The base of a pallet truck's chassis lies between side plates 650 mm apart and carries the drive unit, two casters and a scanner; 200 are needed a year, for indoor use. From the steering axis, a bulkhead stands on its rear edge 157 mm behind, a skirt's crowned inner face lies up to 268 ahead and, in front of the side plates, which end 183 ahead, 340 to each side, four pillars with 24 mm spigots stand 250 to each side and 100 ahead and behind, and the casters take M10 bolts from below, 140 x 105 mm apart, round points 228 to each side and 105 ahead. The drive unit, lowered through it, needs a 256 mm circle, the 80 mm wide scanner reaches in from the front to 190 ahead, and 45 mm wide rockers swing through it 190 to each side from 43 behind rearwards, on lugs below, 31 off their middles, that push up with 10 kN a pair. The scanner's bracket hangs from two M5 screws, 8 to each side and 164 ahead, and the cables of scanner and bumper come down through a grommet for a 30 mm hole, 180 ahead and 85 to the right, seen from the drive end.

The plate has to hold threads and spread point loads while being largely holes, so I make it from one piece of 20 mm S235, laser cut, then drilled and tapped. At that thickness the caster bolts screw straight into it, with no nuts on top.

Each lug of a pair pushes with 5 kN. The outer one stands 104 mm from the side plate. Over the 120 mm of plate beside the rocker's slot that is 5000 x 104 / (120 x 20²/6) = 65 MPa. The inner one can bear harder, on the strip between slot and well, which is 28 mm wide at the slot's front end, 28 mm ahead of the lug's middle. Even with no help from the bulkhead that is 5000 x 28 / (28 x 20²/6) = 75 MPa, a third of the 225 MPa at which S235 of this thickness yields.

The well is 284 mm across, which leaves 14 mm all round as the drive unit goes down. The rocker slots are 50 wide and open at the rear edge. The scanner's notch is 86 wide and ends 185 ahead of the axis, so it leaves 3 mm at each side of the scanner and 5 behind, and a 43 mm bridge to the well. Holes of 24.5 mm place the pillars by their spigots before welding.

The model, in OpenSCAD:

```openscad
// Floor plate. The drive end faces -y; z = 0 is the ground, and the steering axis stands at x = 0, y = -185.

$fn = 96;
eps = 0.01;

function grid(xs, ys) = [for (x = xs, y = ys) [x, y]];

SIDES = [-1, 1];  // left and right, seen from the drive end
M5_PITCH = 0.8;
GROMMET_HOLE = 30;
BODY_HALF = 335;
SIDE_T = 10;
INNER_HALF = BODY_HALF - SIDE_T;
SIDE_FRONT_Y = -368;
FLOOR_TOP = 190;
FLOOR_T = 20;
FLOOR_Z = FLOOR_TOP - FLOOR_T;
FLOOR_WELL_R = 142;  // well for the drive wheel
FLOOR_CABLE_HOLE = [85, -365];
BULKHEAD_REAR = -28;
SKIRT_T = 6;
BAND_HALF = 346;
BAND_FRONT = -459;
BAND_R = 54;
// skirt's front: half the flat at the scanner, slope of the ends in degrees, radius of the crown between them
BAND_FLAT = 45;
BAND_SWEEP = 6;
BAND_CROWN = 1800;
SCANNER_W = 80;
SCANNER_REAR = -375;
SCANNER_ROOM = 3;  // at each side of the scanner, which goes in from the front
SCANNER_GAP_HALF = SCANNER_W / 2 + SCANNER_ROOM;
SCANNER_NOTCH_REAR = SCANNER_REAR + 5;
SCANNER_NOTCH_R = 8;
SCANNER_BOLTS = grid([-8, 8], [-349]);
CASTER_X = 228;
CASTER_Y = -290;
CASTER_BOLTS = grid([-70, 70], [-52.5, 52.5]);
STEER_Y = -185;
CARRIER_X = 250;
CARRIER_Y = 100;
CARRIER_BOLTS = grid([-CARRIER_X, CARRIER_X], [-CARRIER_Y, CARRIER_Y]);
PILLAR_SPIGOT = [24, 12];
TRACK = 190;  // middle of each fork
LUG_GAP = 50;
ROCKER_L = 190;
ROCKER_RISE = 85;
ROCKER_ANGLE = asin(ROCKER_RISE / ROCKER_L);
HEEL_PIN = [50, 235];  // rocker's rear pin; points of the linkage are [y, z]
CHASSIS_PIN = [HEEL_PIN[0] - ROCKER_L * cos(ROCKER_ANGLE), HEEL_PIN[1] - ROCKER_RISE];

function arc(centre, r, from, to, steps) =
    [for (i = [0 : steps]) let (a = from + (to - from) * i / steps) centre + r * [cos(a), sin(a)]];

// The inner face of the skirt's band, from the middle to its right end.
function band_line() =
    let (
        half = BAND_HALF - SKIRT_T,
        front = BAND_FRONT + SKIRT_T,
        knee = BAND_FLAT + BAND_CROWN * tan(BAND_SWEEP / 2),
        r = BAND_R - SKIRT_T,
        corner_y = front + (half - r - knee) * tan(BAND_SWEEP) + r / cos(BAND_SWEEP)
    )
    concat(
        arc([BAND_FLAT, front + BAND_CROWN], BAND_CROWN, -90, -90 + BAND_SWEEP, 16),
        arc([half - r, corner_y], r, -90 + BAND_SWEEP, 0, 32),
        [[half, SIDE_FRONT_Y]]
    );

module outline() {
    right = concat(band_line(), [[INNER_HALF, SIDE_FRONT_Y], [INNER_HALF, BULKHEAD_REAR]]);
    left = [for (i = [len(right) - 1 : -1 : 0]) [-right[i][0], right[i][1]]];
    polygon(concat(right, left));
}

module rectangle(x0, x1, y0, y1, radius) {
    offset(r = radius) offset(delta = -radius)
        translate([x0, y0]) square([x1 - x0, y1 - y0]);
}

module holes(diameter, points) {
    for (p = points) translate(p) circle(d = diameter);
}

// Tapped hole up from z = 0, drilled three pitches deeper.
module blind_thread(size, pitch, depth) {
    translate([0, 0, -eps]) {
        cylinder(d = size, h = depth + eps);
        cylinder(d = size - pitch, h = depth + 3 * pitch + eps);
    }
}

module plate_profile() {
    difference() {
        outline();
        for (side = SIDES) {
            // the rockers swing in these slots
            rectangle(side * TRACK - LUG_GAP / 2, side * TRACK + LUG_GAP / 2, CHASSIS_PIN[0] - 28, 0, 8);
            translate([side * CASTER_X, CASTER_Y]) holes(10, CASTER_BOLTS);
        }
        rectangle(-SCANNER_GAP_HALF, SCANNER_GAP_HALF, BAND_FRONT - 20, SCANNER_NOTCH_REAR, SCANNER_NOTCH_R);
        translate([0, STEER_Y]) circle(FLOOR_WELL_R, $fn = 360);
        holes(GROMMET_HOLE, [FLOOR_CABLE_HOLE]);
        translate([0, STEER_Y]) holes(PILLAR_SPIGOT[0] + 0.5, CARRIER_BOLTS);
    }
}

translate([0, 0, FLOOR_Z])
difference() {
    linear_extrude(FLOOR_T) plate_profile();
    for (p = SCANNER_BOLTS) translate(p) blind_thread(5, M5_PITCH, 12);
}
```
